Three leads run from a moving robot leg to sockets on top of a circuit board. This part sits at the board's rim and takes their pull, so that none reaches a plug. Datum: the board's edge and underside.

- Board: 1.6 mm thick, rim straight or of 35 mm radius. Socket mouths lie 1.65 mm inside the edge.
- Leads: 1.6, 1.1 and 1.6 mm thick, 6 mm apart, the thin one in the middle. They arrive from below and must turn inward over the rim, with an inside radius of 4 mm or more.
- A 2.5 × 1 mm cable tie must hold all three.
- The part must stay on the rim while the leads are tied.
- Indoors, 240 a year.

Small hooks, a curved saddle and a post in one piece suit printing in nylon powder. The clip is pushed on, and takes the board between a jaw 1 mm thick, reaching 3.5 mm under it, and two hooks on top. Its opening is 1.7 mm high, so the board has 0.1 mm of play and isn't gripped. The hooks reach in only 1.1 mm, which keeps them off the sockets. They stand between the leads, with 3.4 mm free for the middle one. Only adhesive keeps the clip from sliding off outward, so it must set before the leads are tied. The jaw offers it about 45 mm², which at a cautious 1 N/mm² holds 45 N in plain shear. But the leads pull at the tie, 3.3 mm lower, and a pull straight outward also pries the jaw's inner end off the board. On the round rim the bond's section modulus is about 18 mm³, so 5 N already puts 3.3 × 5 / 18 = 0.9 N/mm² there. The hooks bear a downward pull, not this one, so the leads need slack for the leg's whole movement. The tie's own tension stays within post and leads.

The leads bend over a saddle of 4.7 mm radius. Below it hangs a post 14 mm wide and 1.5 mm thick, and the tie goes round post and leads. A lip at the post's foot keeps the tie from slipping off. The thin lead would lie loose between two thicker ones, so a small round bar behind it lifts it by 0.5 mm, the difference in thickness.

CAD program (CadQuery, mm):

```python
"""Lead clip. Pushed on the control board's rim, and bonded. x runs outward from the board's edge, z up from its underside."""

import math
import cadquery as cq

GAP = 0.6  # the lip stands out so far behind the post
LEAD_D = 1.6
WIRE_D = 1.1
LEAD_IN = 0.3
TIE = (2.5, 1)
BOARD_T = 1.6
CLIP_W = 14
CLIP_X = 4.8
CLIP_T = 1.5
CLIP_PLAY = 0.1
CLIP_JAW, CLIP_HOOKS, CLIP_TIE_Z = (3.5, 1), (1.1, 2.6, 6), -3.3  # its jaw under the board; reach, width and pitch of its hooks on top

(reach, jaw), (hook, hook_w, pitch), back, foot = CLIP_JAW, CLIP_HOOKS, CLIP_X - CLIP_T, CLIP_TIE_Z - TIE[0] / 2 - CLIP_PLAY
top, saddle = BOARD_T + CLIP_PLAY, CLIP_X - CLIP_PLAY
diagonal = saddle * math.sqrt(0.5)

clip = (
    cq.Workplane("XZ")
    .moveTo(-reach, 0)
    .lineTo(-reach, -jaw)
    .lineTo(back - jaw, -jaw)
    .lineTo(back, -2 * jaw)
    .lineTo(back, foot)
    .lineTo(back - GAP, foot)
    .lineTo(back - GAP, foot - jaw)
    .lineTo(CLIP_X - jaw, foot - jaw)
    .lineTo(CLIP_X, foot + LEAD_IN)
    .lineTo(CLIP_X, CLIP_TIE_Z)
    .threePointArc((CLIP_PLAY + diagonal, CLIP_TIE_Z + diagonal), (CLIP_PLAY, CLIP_TIE_Z + saddle))
    .lineTo(CLIP_PLAY, 0)
    .close()
    .extrude(CLIP_W / 2, both=True)
)

# brings the thin middle lead up to the tie
clip = clip.union(
    cq.Workplane("XZ")
    .center(CLIP_X + LEAD_D - WIRE_D - CLIP_T / 2, CLIP_TIE_Z)
    .circle(CLIP_T / 2)
    .extrude(hook_w / 2, both=True)
)

for y in (-pitch / 2, pitch / 2):
    clip = clip.union(
        cq.Workplane("XZ", origin=(0, y, 0))
        .polyline([
            (CLIP_PLAY, 0),
            (CLIP_T, 0),
            (CLIP_T, top + jaw),
            (-hook, top + jaw),
            (-hook, top + LEAD_IN),
            (LEAD_IN - hook, top),
            (CLIP_PLAY, top),
        ])
        .close()
        .extrude(hook_w / 2, both=True)
    )

result = clip
```
